- An intermediate gear for three kinds of small gearbox in a cleaning robot: wheel, side brush and roller drives. One part should serve them all.
- It turns freely on a fixed 2 mm steel pin, with 8.0 mm of room along it, or 8.1 mm at the second gear of each wheel drive.
- Drivers: pinions of module 0.5 and 20 degrees, with 12 teeth at 15 mm centres or 16 teeth at 16 mm. They are shifted out by 0.3 module.
- Driven gears: 48 teeth at 15 mm centres or 30 teeth at 10.5 mm, 3.4 mm wide, shifted in by 0.3 module.
- Neighbouring gear planes are 3.9 mm apart.
- In the wheel and side brush drives, two of these gears also mesh with each other.
- Worst load: 0.3 N m at a driven 48-tooth gear, when a wheel stalls. Running load is 0.07 N m. Top speed is about 2,600 rpm.
- Greased, closed case. Seven per robot, 420,000 a year.

The centre distances settle the teeth. With module 0.5, 15 mm to a 12-tooth pinion gives 48 teeth, and 15 mm to a 48-tooth wheel gives 12. The other two pairs give the same numbers, so one gear fits everywhere.

The 12-tooth end is shifted out by 0.3 module, just enough to avoid undercut. The 48-tooth end is shifted in by as much, which keeps the centres.

At stall a tooth carries 0.3 N m / 12 mm = 25 N. On 3.4 mm of face, with a form factor of about 0.3, that is 49 MPa. Acetal yields near 65 MPa and slides well on steel.

The gear is moulded with both sets of teeth in one mould half, so they stay concentric. The wheel is cored from both faces to a 1.8 mm web for even cooling. The bore is 2.15 mm, and the length of 7.6 mm leaves 0.4 mm of end play, or 0.5 mm at the second gear of each wheel drive.

The model, in FreeCAD:

```python
"""Cluster gear."""

import math
import FreeCAD as App
import Part
from FreeCAD import Vector

MODULE = 0.5
SHIFT = 0.3
BACKLASH = 0.05
FACE = 3.4
PINION = 12
WHEEL_TEETH = 48
PINION_L = 4.2
PIN_BORE = 2.15


def polar(r, degrees):
    return Vector(r * math.cos(math.radians(degrees)), r * math.sin(math.radians(degrees)), 0)


def teeth(count, shift):
    """Involute gear, pressure angle 20 degrees, with a tooth on +x."""
    angle, pitch = math.radians(20), MODULE * count / 2
    base, root, tip = pitch * math.cos(angle), pitch + MODULE * (shift - 1.25), pitch + MODULE * (shift + 1)
    thick = MODULE * (math.pi / 2 + 2 * shift * math.tan(angle)) - BACKLASH

    def flank(r, side, tooth):
        roll = math.acos(min(base / r, 1))
        return polar(r, 360 * tooth / count + side * math.degrees(thick / (2 * pitch) + math.tan(angle) - angle - math.tan(roll) + roll))

    start = base if base > root + 0.1 else root
    middle = (start + tip) / 2
    edges = []
    for k in range(count):
        if start > root:
            edges.append(Part.makeLine(flank(root, -1, k), flank(start, -1, k)))
        edges.append(Part.Arc(*[flank(r, -1, k) for r in (start, middle, tip)]).toShape())
        edges.append(Part.makeLine(flank(tip, -1, k), flank(tip, 1, k)))
        edges.append(Part.Arc(*[flank(r, 1, k) for r in (tip, middle, start)]).toShape())
        if start > root:
            edges.append(Part.makeLine(flank(start, 1, k), flank(root, 1, k)))
        edges.append(Part.makeLine(flank(root, 1, k), flank(root, -1, (k + 1) % count)))
    return Part.Face(Part.Wire(edges))


def prism(face, z0, z1):
    """The outline at level z0, extruded to level z1."""
    return face.translated(Vector(0, 0, z0)).extrude(Vector(0, 0, z1 - z0))


def lead_in(d, z, way, size=0.3):
    """The cone that chamfers the mouth at level z of a hole that runs in the direction way."""
    r, height = d / 2 + size, 1.5 * size
    return Part.makeCone(r, r - height, height, Vector(0, 0, z), Vector(0, 0, way))


def spur_wheel(hub_d):
    """The 48-tooth wheel, cored to a web from both faces."""
    inner, outer = hub_d / 2, MODULE * WHEEL_TEETH / 2 - 2.4
    gear = prism(teeth(WHEEL_TEETH, -SHIFT), 0, FACE)
    for z, way in ((0, 1), (FACE, -1)):
        base, axis = Vector(0, 0, z), Vector(0, 0, way)
        pocket = Part.makeCone(outer, outer - 0.3, 0.8, base, axis)
        hub = Part.makeCone(inner, inner + 0.3, 0.8, base, axis)
        gear = gear.cut(pocket.cut(hub))
    return gear


gear = spur_wheel(7.6)
gear = gear.fuse(prism(teeth(PINION, SHIFT), FACE, FACE + PINION_L)).removeSplitter()
gear = gear.cut(Part.makeCylinder(PIN_BORE / 2, FACE + PINION_L))
gear = gear.cut(lead_in(PIN_BORE, 0, 1, size=0.2))
gear = gear.cut(lead_in(PIN_BORE, FACE + PINION_L, -1, size=0.2))

result = gear
Part.show(result)
```
